At the front of an underwater gripper's rolling head, this piece carries two jaws on bought shoulder screws (4 mm shoulder 15 mm long, M3 × 4 thread, 6 mm head), with their axes 15.5 mm either side of the roll axis and 7.2 mm ahead of the spindle flange's front face, our datum. The flange is 26 mm across and is clamped against a collar whose face lies 0.9 mm behind the datum, with four M2 threads on a 33 mm circle, 50° from the line of the pivots; a 9.5 mm rod bush projects 1.6 mm forward, and a block on the rod reaches 11.4 mm from the axis and comes back to 2.2 mm ahead. Each jaw is 10.5 mm thick over its bushes and, blocked at its tip, can load its pivot with 770 N; stay within 45 mm across, in seawater, for 200 a year.

I turn a 40 mm ring in 6061, bore it 26 mm to clear the sliding block by 1.6 mm, and leave a floor 1.7 mm thick over the flange, 0.5 mm short of the block. A 9.6 mm hole lets the rod bush through.

A slot 10.65 mm wide is milled right across for the jaws, with 0.15 mm of side play and a bevelled mouth. One side is also opened 14.5 mm wide.

Each pivot screw is held on both sides of the slot. Its head seats 8 mm above the axis, and the shoulder ends in the far wall, where the M3 thread starts. That wall holds only 1.7 mm of shoulder: 385/(4 × 1.7) = 57 MPa, fine for this alloy.

Behind, a 0.8 mm deep recess centres on the flange. The rear face stays 0.1 mm off the collar, so four sunk M2 screws nip the flange itself. Black anodising protects it from the sea, except where the stainless screws rub through the film and would make the aluminium corrode. All six are therefore set in a jointing compound that seals and insulates them, in the threads, under the heads and round the pivot screws' shoulders in both walls, but kept out of the jaws' bushes.

The model, in CadQuery:

```python
"""Yoke. z = 0 is its front face and z runs back: the datum, the spindle flange's front face, is at z = 11.7. The pivots lie along x, and their screws' heads toward +y."""

from math import cos, radians, sin, sqrt
import cadquery as cq

BODY_D = 40
EDGE = 0.3
SEAM = 0.25  # chamfer on the rear rim, next to the collar
CLEAR = {1.6: 1.8, 2: 2.2}  # ISO 273 clearance holes, medium for M1.6 and fine for M2
PIVOT_X, PIVOT_Y = 4.5, 15.5
PAD_T = 9.5
PIVOT_D = 4
PIVOT_SHOULDER = 15
JAW_FLANGE_T = 0.5
YOKE_L, YOKE_FLOOR_X, YOKE_EDGE = 12.5, 10, 0.6
YOKE_GAP, YOKE_LEAD_IN = PAD_T + 2 * JAW_FLANGE_T + 0.15, 0.4
YOKE_SLOT_W, YOKE_SLOT_EDGE = 14.5, 0.6
YOKE_LIP = sqrt(BODY_D**2 - YOKE_SLOT_W**2) / 2 - YOKE_SLOT_EDGE
YOKE_BORE = 26
YOKE_HOLE_D = 9.6
PIVOT_SEAT_Z, PIVOT_SEAT_D = 8, 6.5
TOOL_PCD, TOOL_ANGLE, TOOL_SEAT_D, TOOL_SEAT_L = 33, 50, 4.2, 2
FLANGE_X = 11.7
FLANGE_D = 26


def polar(radius, angle, centre=(0, 0)):
    return (centre[0] + radius * cos(radians(angle)), centre[1] + radius * sin(radians(angle)))


def four(x, y):
    return [(x, y), (-x, y), (-x, -y), (x, -y)]


TOOL_SCREWS = four(*polar(TOOL_PCD / 2, TOOL_ANGLE))


def corners(section):
    """The section as (radius, z), with its chamfers cut."""
    start = section[0][1]
    plain = [cq.Vector(p[0] / 2, p[1] - start) for p in section]
    points = []
    for k, p in enumerate(section):
        if len(p) == 2:
            points.append(plain[k])
        else:
            points += [plain[k] + (plain[n % len(plain)] - plain[k]).normalized() * p[2] for n in (k - 1, k + 1)]
    return [(p.x, p.y) for p in points]


YOKE = [
    (YOKE_BORE, 0, EDGE), (BODY_D, 0, YOKE_EDGE), (BODY_D, YOKE_L, SEAM), (FLANGE_D, YOKE_L, 0.2), (FLANGE_D, FLANGE_X), (YOKE_HOLE_D, FLANGE_X, EDGE),
    (YOKE_HOLE_D, YOKE_FLOOR_X), (YOKE_BORE, YOKE_FLOOR_X)]

yoke = cq.Workplane("XZ").polyline(corners(YOKE)).close().revolve(360, (0, 0, 0), (0, 1, 0))

slots = (
    cq.Workplane("XY")
    .rect(2 * BODY_D, YOKE_GAP).extrude(YOKE_FLOOR_X)
    .moveTo(0, BODY_D / 2).rect(YOKE_SLOT_W, BODY_D).extrude(YOKE_FLOOR_X)
    .polyline([
        (-YOKE_SLOT_W / 2, YOKE_LIP), (YOKE_SLOT_W / 2, YOKE_LIP),
        (YOKE_SLOT_W / 2 + 2, YOKE_LIP + 2), (-YOKE_SLOT_W / 2 - 2, YOKE_LIP + 2)])
    .close().extrude(YOKE_FLOOR_X)
)
lead_in = (
    cq.Workplane("YZ")
    .polyline([
        (-YOKE_GAP / 2 - YOKE_LEAD_IN, 0), (YOKE_GAP / 2 + YOKE_LEAD_IN, 0),
        (YOKE_GAP / 2 - YOKE_LEAD_IN, 2 * YOKE_LEAD_IN), (-YOKE_GAP / 2 + YOKE_LEAD_IN, 2 * YOKE_LEAD_IN)])
    .close().extrude(BODY_D, both=True)
)
yoke = yoke.cut(slots).cut(lead_in)

tool_screws = cq.Workplane("XY").pushPoints(TOOL_SCREWS)
yoke = yoke.cut(tool_screws.circle(TOOL_SEAT_D / 2).extrude(TOOL_SEAT_L))
yoke = yoke.cut(tool_screws.circle(CLEAR[2] / 2).extrude(YOKE_L))

pivots = cq.Workplane("XZ", origin=(0, PIVOT_SEAT_Z, PIVOT_X)).pushPoints([(PIVOT_Y, 0), (-PIVOT_Y, 0)])
yoke = yoke.cut(pivots.circle(PIVOT_SEAT_D / 2).extrude(-BODY_D))
yoke = yoke.cut(pivots.circle(PIVOT_D / 2).extrude(PIVOT_SHOULDER))
yoke = yoke.cut(pivots.circle(3 / 2).extrude(BODY_D))  # M3

result = yoke
```
